- A fixed stub axle for one wheel of a small tracked robot. The wheel turns and the axle does not.
- Datum: outer face of a 2 mm aluminium side plate with a 4.3 mm hole. A tool can reach the hole from behind.
- Two ball bearings, bore 4 mm, 3 mm wide. Their outermost faces lie 15.9 and 38.1 mm from the datum.
- Only the inner rings, 5.2 mm across, may be touched.
- The wheel must come off from outside with a hand tool and must run with slight end play.
- Load: 34 N across the axle at 27 mm from the datum.
- Dry rooms with dust.
- 16,000 a year.

Turning from 6.5 mm bar cuts away over 60% of the section along the journal, but that is only 3.7 g an axle, or 60 kg of steel at 16,000 a year. This would not pay for cold-forming tools, and a formed blank would still need the lathe for faces, journal and threads. The axle is therefore turned complete from 304 bar, and its body keeps the bar's drawn surface. Stainless needs no plating that would alter the fit.

The body is 6.5 mm across. A 5 mm shoulder, 0.6 mm long, ends at 15.9 mm and touches the inner ring alone. The journal is 3.99 mm, so bearings slide on by hand. At its root the load gives 34 x 11.1 / 6.2 = 61 MPa, well below 304's yield of about 200.

An M4 thread 7.5 mm deep draws the seat against the plate. The seat's edge break is only 0.1 mm, to keep its full width against tipping. The axle ends at 38.4 mm, 0.3 mm past the outer bearing. An M2 thread there takes a keeper screw and washer and leaves that end play.

The model, in CadQuery:

```python
"""Axle."""

import math
import cadquery as cq

SHEET = 2  # deck, side plates and all discs
CHAMFER = 0.3
THREAD_PITCH = {2: 0.4, 2.5: 0.45, 3: 0.5, 4: 0.7}
DRILL_PAST, DRILL_POINT = 3, 118  # pitches of core hole under a thread; the drill's angle
WHEEL_GAP = 17
BEARING_FLANGE_W = 0.6
AXLE_D, AXLE_SHOULDER_D, AXLE_SHOULDER_L, JOURNAL_D = 6.5, 5, 0.6, 3.99
AXLE_SEAT_BREAK = 0.1  # a small one leaves the most seat; axle screws are tightened to 1.5 N m
COLLAR_D = 12
COLLAR_T = 1.5
WHEEL_END_PLAY = 0.3
AXLE_M4_DEPTH, AXLE_M2_DEPTH = 7.5, 4.5
PLATE_X = 76  # inner face of a side plate
TRACK_X = 105  # middle of wheels and sprocket
WHEEL_HALF = WHEEL_GAP / 2 + SHEET + BEARING_FLANGE_W  # over the bearing flanges
AXLE_STANDOFF = TRACK_X - WHEEL_HALF - PLATE_X - SHEET
AXLE_L = AXLE_STANDOFF + 2 * WHEEL_HALF + WHEEL_END_PLAY


def point_length(d):
    return d / 2 / math.tan(math.radians(DRILL_POINT / 2))


def tapped_hole(d, depth):
    """A blind thread, at its major diameter, over its core hole, which ends in the drill's point."""
    core_d = d - THREAD_PITCH[d]
    core_depth = depth + DRILL_PAST * THREAD_PITCH[d]
    return (
        cq.Workplane("XZ")
        .polyline(
            [
                (0, 0),
                (d / 2, 0),
                (d / 2, -depth),
                (core_d / 2, -depth),
                (core_d / 2, -core_depth),
                (0, -core_depth - point_length(core_d)),
            ]
        )
        .close()
        .revolve(360, (0, 0, 0), (0, 1, 0))
    )


collar = False

axle = (
    cq.Workplane("XY")
    .circle(AXLE_D / 2)
    .extrude(AXLE_STANDOFF - AXLE_SHOULDER_L)
    .faces(">Z")
    .workplane()
    .circle(AXLE_SHOULDER_D / 2)
    .extrude(AXLE_SHOULDER_L)  # bears on the inner ring only
    .faces(">Z")
    .workplane()
    .circle(JOURNAL_D / 2)
    .extrude(AXLE_L - AXLE_STANDOFF)  # for two MF84 bearings
)
if collar:
    axle = axle.union(cq.Workplane("XY").circle(COLLAR_D / 2).extrude(COLLAR_T))

axle = (
    axle.faces("<Z")
    .edges()
    .chamfer(AXLE_SEAT_BREAK)
    .faces(">Z")
    .edges()
    .chamfer(CHAMFER)
    .cut(tapped_hole(4, AXLE_M4_DEPTH).rotate((0, 0, 0), (1, 0, 0), 180))
    .cut(tapped_hole(2, AXLE_M2_DEPTH).translate((0, 0, AXLE_L)))
)

result = axle
```
